In a robot's wrist, the output of the tilting axis (J5) sits on one side, and the housing that carries the tool must turn with it. Your part links the two.

Datum: J5's axis, on the housing's joint plane; x toward the tool, z across, outward positive.

- Reducer output: 160 mm across, face 2 mm outward of the datum plane, 12 M10 threads on a 130 mm circle. The fixed case around it, 226 mm across, ends 2 mm inward of the plane.
- Housing pad: x 117 to 164, z ±72. Four M10 threads at x 130 and 152, z ±26. Two 16 mm dowels at x 138, z ±52 stand out 18 mm.
- Carried on the outside: a strap on two M6 at x 95 and 140, z 0; a hose clip on one M5 at x 45, z -82.
- Torque: 1.38 kN m steady, 2.9 peak. Oil mist.

Yearly need: 300.

Torque has to leave a round flange and enter a pad 140 mm away, so the cheek is a disc of 113 mm radius that runs into a square nose 144 mm wide. Radii of 40 mm blend the two.

At 300 a year I sand-cast it in A356, heat-treated to T6, and mill the inner face. It is light, which matters this far out on the arm.

A recess 160 mm across and 2 mm deep centres it on the reducer. The rest of the face then runs 2 mm clear of the fixed case.

The dowels carry the torque into the housing. Both lie on the same side of the axis, so they resist it as a couple, over the 104 mm between them: 2,900 / 0.104 = 27.9 kN each, or 97 MPa on 16 x 18 mm of aluminium. A356-T6 yields at about 165 MPa, so it holds. Their holes are 19 mm deep in a 24 mm plate, so they stay closed outside.

All M10 heads are sunk, which leaves the outside flat for the strap. The middle is dished 10 mm, inside the ring of screws.

The part in build123d (millimetres):

```python
"""Wrist cheek. Y runs along J5's axis and points inward: the brief's datum plane is at y = -132, and its outward is -Y."""

import math
from typing import NamedTuple
from build123d import *

X, Y, Z, ORIGIN = Vector(1, 0, 0), Vector(0, 1, 0), Vector(0, 0, 1), Vector(0, 0, 0)
CUT = Mode.SUBTRACT
PITCH = {3: 0.5, 4: 0.7, 5: 0.8, 6: 1, 8: 1.25, 10: 1.5, 12: 1.75, 16: 2, 20: 2.5, 24: 2}  # M24 is fine
TAP_DRILL = {3: 2.5, 4: 3.3, 5: 4.2, 6: 5, 8: 6.8, 10: 8.5, 12: 10.2, 16: 14, 20: 17.5, 24: 22}
CLEARANCE = {3: 3.4, 4: 4.5, 5: 5.5, 6: 6.6, 8: 9, 10: 11, 12: 13.5, 16: 17.5, 20: 22}
COUNTERBORE = {5: 10, 6: 11, 8: 15, 10: 18, 12: 20, 16: 26, 20: 36}
LEAD = 0.5  # lead-in chamfers
STOCK, DRAFT = 3, 1.5  # castings: machining stock, draft


class Bolts(NamedTuple):
    """A screwed joint: points on its face, the way to the heads, and the screws. through: the tapped wall, if they pass it."""
    points: list
    way: Vector
    size: int
    grip: float
    length: int
    through: float = 0

    @property
    def depth(self):
        return self.through or math.ceil(self.length - self.grip + 2 * PITCH[self.size])

    @property
    def drilled(self):
        return self.through or self.depth + math.ceil(2 * PITCH[self.size])

    def moved(self, place):
        return self._replace(points=[point(place, p) for p in self.points], way=heading(place, self.way))


class Seat(NamedTuple):
    """A machined bore: the middle of its mouth, the way out of it, its sizes and its lead-in."""
    mouth: Vector
    way: Vector
    d: float
    depth: float
    lead: float = LEAD


class Reducer(NamedTuple):
    """A two-stage cycloidal unit: output face at z = 0, the rest below it."""
    carrier_d: float
    body_d: float
    flange_d: float
    height: float
    gap: float
    flange_t: float
    input_d: float
    ratio: int
    o_ring: float


def at(origin, way=Z):
    """The place of a round piece whose Z points along way."""
    return Plane(origin, x_dir=Y if abs(way.X) > 0.9 else X, z_dir=way).location


def point(place, p=ORIGIN):
    return (place * Pos(p)).position


def heading(place, way):
    return point(place, way) - point(place)


def polar(centre, axis, r, angle):
    u, v = (Y, Z) if axis.X else (X, Z) if axis.Y else (X, Y)
    return Vector(centre) + (u * math.cos(math.radians(angle)) + v * math.sin(math.radians(angle))) * r


def circle(centre, axis, d, count, start=0, skip=()):
    return [polar(centre, axis, d / 2, start + k * 360 / count) for k in range(count) if k not in skip]


def grid(xs, ys, zs):
    return [Vector(x, y, z) for x in xs for y in ys for z in zs]


def both(half, middle=0):
    return [middle - half, middle + half]


REDUCER = {"J1": Reducer(340, 380, 456, 120, 22, 60, 150, 41, 315),
           "J2": Reducer(320, 360, 430, 120, 8, 47, 56, 201, 220),
           "J3": Reducer(284, 304, 356, 105, 8, 37, 56, 210, 220),
           "J4": Reducer(160, 180, 226, 78, 12, 38, 80, 91, 146),
           "J5": Reducer(160, 180, 226, 70, 4, 32, 40, 67, 100),
           "J6": Reducer(120, 138, 176, 58, 3, 30, 40, 93, 62)}
DOWEL = (16, 40)
ARM_Y = 130  # output faces of J2 and J3
J2_DISH, J3_DISH = (160, 165, 116, 152), (143, 175, 112, 152)  # bolt floor: radius, y; inner floor: radius, y
J5_SEAT_R = 113
J5_AT = at(Y * -134, -Y)
J6_FACE, CHEEK_Y, CHEEK_T = 165, -132, 24
CHEEK_BOLTS = Bolts(grid([130, 152], [CHEEK_Y], both(26)), -Y, 10, 13, 35)
DOWEL_SEATS = [Seat(Vector(138, CHEEK_Y, z), -Y, DOWEL[0], 22, 0) for z in both(52)]  # two dowels carry J5's torque from the cheek into the housing
TORQUE_ARM = (178, 30, 5)
TORQUE_ARM_BOLTS = Bolts(grid([95, 140], [CHEEK_Y - CHEEK_T], [0]), -Y, 6, TORQUE_ARM[2], 16)
CARRIER_BOLTS = {"J1": Bolts(circle(ORIGIN, Z, 280, 12, 15), -Z, 16, 104, 130),
                 "J2": Bolts(circle(ORIGIN, Z, 276, 21), Z, 16, J2_DISH[1] - ARM_Y, 60),
                 "J3": Bolts(circle(ORIGIN, Z, 254, 18), Z, 12, J3_DISH[1] - ARM_Y, 70),
                 "J4": Bolts(circle(ORIGIN, Z, 130, 12, 15), -Z, 10, 67, 90),
                 "J5": Bolts(circle(ORIGIN, Z, 130, 12), Z, 10, 11, 30),
                 "J6": Bolts(circle(ORIGIN, Z, 100, 12, 15), Z, 8, 8, 20)}
HOSE_D = 10
BRANCH_D = 16
CLIP_WALL = 4
HOSE_CLIP_BOLT, BRANCH_CLIP_BOLT = (Bolts([ORIGIN], Z, 5, d + 2 * CLIP_WALL, length) for d, length in ((HOSE_D, 25), (BRANCH_D, 35)))
CHEEK_CLIP = Plane((45, CHEEK_Y - CHEEK_T, -82), x_dir=(1, 0, 0.3), z_dir=-Y).location


def figure(corners):
    """A polygon; a corner (u, v, radius) is rounded."""
    with BuildSketch() as sketch:
        turn = sum(a[0] * b[1] - b[0] * a[1] for a, b in zip(corners, [*corners[1:], corners[0]]))
        Polygon(*[c[:2] for c in corners][::1 if turn > 0 else -1], align=None)
        for u, v, radius in (c for c in corners if len(c) == 3):
            fillet(sketch.vertices().sort_by_distance((u, v))[0], radius)
    return sketch.sketch


def prism(sketch, plane, start, end, taper=0, mode=Mode.ADD):
    """Extrudes a sketch between two heights above a plane."""
    return extrude(plane.offset(start) * sketch, abs(end - start), plane.z_dir * (1 if end > start else -1), taper=taper, mode=mode)


def turned(profile, origin=ORIGIN, way=Z, mode=Mode.ADD):
    """Revolves a profile of (radius, height) about a line."""
    return revolve(at(origin, way) * (Plane.XZ * figure(profile)), Axis(origin, way), mode=mode)


def lathed(*profile):
    with BuildPart() as part:
        turned(profile)
    return part.part


def block(xs, ys, zs, mode=Mode.ADD):
    with Locations((min(xs), min(ys), min(zs))):
        Box(*[abs(b - a) for a, b in (xs, ys, zs)], align=Align.MIN, mode=mode)


def seat(*seats):
    mouths = [[(s.d / 2, -s.lead), (s.d / 2 + s.lead, 0)] if s.lead else [(s.d / 2, 0)] for s in seats]
    add([at(s.mouth, s.way) * lathed((0, 0), (0, -s.depth), (s.d / 2, -s.depth), *mouth) for s, mouth in zip(seats, mouths)], mode=CUT)


def tap(*joints):
    holes = []
    for b in joints:
        r, core = b.size / 2, TAP_DRILL[b.size] / 2
        hole = lathed((0, 0), (r, 0), (r, -b.depth), *([] if b.through else [(core, -b.depth), (core, -b.drilled)]), (0, -b.drilled))
        holes += [at(p, b.way) * hole for p in b.points]
    add(holes, mode=CUT)


def clear(b, top=0):
    """Clearance holes, counterbored up to top."""
    r = CLEARANCE[b.size] / 2
    sunk = [(COUNTERBORE[b.size] / 2, b.grip), (COUNTERBORE[b.size] / 2, top)] if top else []
    hole = lathed((0, 0), (r, 0), (r, b.grip), *sunk, (0, top or b.grip))
    with Locations(*[at(p, b.way) for p in b.points]):
        add(hole, mode=CUT)


CHEEK_NOSE, CHEEK_EDGE, CHEEK_HOLLOW = (72, 100), 7, (46, 10)  # the cheek's square end lies flush with the housing: its half width and where it begins; its dished middle
CHEEK_SEAT = Seat(Y * CHEEK_Y, Y, REDUCER["J5"].carrier_d, CHEEK_Y - J5_AT.position.Y)
CHEEK_DOWEL_SEATS = [Seat(s.mouth, Y, s.d, DOWEL[1] - s.depth + 1) for s in DOWEL_SEATS]


def wrist_cheek_body():
    (half, root), (r, depth), outer = CHEEK_NOSE, CHEEK_HOLLOW, CHEEK_Y - CHEEK_T
    with BuildSketch() as outline:
        Circle(J5_SEAT_R)
        add(figure([(0, -half), (J6_FACE, -half, 12), (J6_FACE, half, 12), (0, half)]))
        fillet(outline.vertices().filter_by(lambda v: 0 < v.X < root), 40)
    with BuildPart() as body:
        prism(outline.sketch, Plane.XZ, -CHEEK_Y - STOCK, -outer, DRAFT)
        fillet(body.faces().sort_by(Axis.Y)[0].edges(), CHEEK_EDGE)
        turned([(0, 0), (r, 0), (r - depth, depth, 8), (0, depth)], Y * outer, Y, CUT)
    return body.part


with BuildPart() as cheek:
    add(wrist_cheek_body())
    block(both(200), (CHEEK_Y, 0), both(200), CUT)
    seat(CHEEK_SEAT, *CHEEK_DOWEL_SEATS)
    clear(CARRIER_BOLTS["J5"].moved(J5_AT), CHEEK_T)
    clear(CHEEK_BOLTS, CHEEK_T)
    tap(TORQUE_ARM_BOLTS, HOSE_CLIP_BOLT.moved(CHEEK_CLIP))

result = cheek.part
```
